- Drives one side of a small surface craft: 45 N ahead, at up to 4,500 rpm and 0.4 N·m. It also runs astern. Seen from astern it turns anticlockwise to go ahead.
- Datum: the axis of a cross pin in the shaft, aft positive.
- Shaft 7.95 mm across. The pin is 2.5 mm thick, 16 mm long and slips in loose, so something must keep it in.
- The shaft steps down at +21 mm, where a 15 mm washer is clamped against the step.
- A fixed fairing, 22 mm across, ends at -5 mm.
- The duct's bore is 78 mm from +2 to +22 mm.
- Salt water, sand, weed. Three a year.

Twisted blades in threes each year point to powder printing in PA12, axis upright, then tumbling.

The pitch is 50 mm, or 3.75 m/s at 4,500 rpm. The jet for 45 N through this duct needs about 3.2. Three left-handed blades reach 38 mm radius, 1 mm from the duct. At the root each is about 18 mm wide and 3.9 mm thick. A third of the thrust, 15 N, acts some 16 mm further out and bends it to about 9 MPa.

The hub is 22 mm across, to match the fairing, and starts 2 mm behind it. It ends at +20.7 mm, 0.3 mm short of the shaft's step, to allow for the ±0.3 mm of powder printing: a hub drawn level with the step could come out 0.3 mm too long, and would be crushed before the washer met the step. As it is, the washer keeps it on without crushing it, with at most 0.6 mm of end play.

A slot in the front face, 17 × 2.8 mm, drops over the pin. Its ends are closed by 2.5 mm of hub, which traps the pin. Thrust ahead bears on the slot's floor.

CAD program (CadQuery, mm):

```python
"""Port propeller. z runs aft along the shaft, and the cross pin's axis, the brief's datum, is at z = 130."""

from math import atan, degrees, pi
import cadquery as cq

THRUSTER_LEN = 175
BEARING_BORE = 8
PIN_D = 2.5
PIN_LEN = 16
PIN_AT = 130
PROP_R = 38
PROP_PITCH = 50
BLADES = 3
HUB_R = 11
HUB_AT = 127
HUB_LEN = 23.7  # ends 0.3 short of the shaft's step, so that the washer doesn't crush a hub printed long
BLADE_SECTIONS = [(9, 16, 4), (18, 23, 3.4), (28, 27, 2.8), (35, 24, 2.2), (39, 18, 1.8)]  # radius, chord, thickness

hand = -1

sections = [
    cq.Workplane("YZ", origin=(r, 0, HUB_AT + HUB_LEN / 2))
    .ellipse(chord / 2, thick / 2, rotation_angle=hand * degrees(atan(PROP_PITCH / (2 * pi * r))))
    .val()
    for r, chord, thick in BLADE_SECTIONS
]
blade = cq.Workplane(obj=cq.Solid.makeLoft(sections)).intersect(
    cq.Workplane("XY").cylinder(2 * THRUSTER_LEN, PROP_R)
)

screw_propeller = (
    cq.Workplane("XZ")
    .polyline([
        (0, HUB_AT),
        (HUB_R, HUB_AT),
        (HUB_R, HUB_AT + HUB_LEN - 4),
        (HUB_R - 3, HUB_AT + HUB_LEN),
        (0, HUB_AT + HUB_LEN),
    ])
    .close()
    .revolve(360, (0, 0), (0, 1))
)
for i in range(BLADES):
    screw_propeller = screw_propeller.union(blade.rotate((0, 0, 0), (0, 0, 1), 90 + i * 360 / BLADES))

bore = (
    cq.Workplane("XY", origin=(0, 0, HUB_AT + HUB_LEN))
    .circle((BEARING_BORE + 0.3) / 2)
    .extrude(-HUB_LEN)
)
pin_slot = (
    cq.Workplane("XY", origin=(0, 0, PIN_AT + PIN_D / 2))
    .rect(PIN_LEN + 1, PIN_D + 0.3)
    .extrude(-HUB_LEN)
)
screw_propeller = screw_propeller.cut(bore).cut(pin_slot)

result = screw_propeller
```
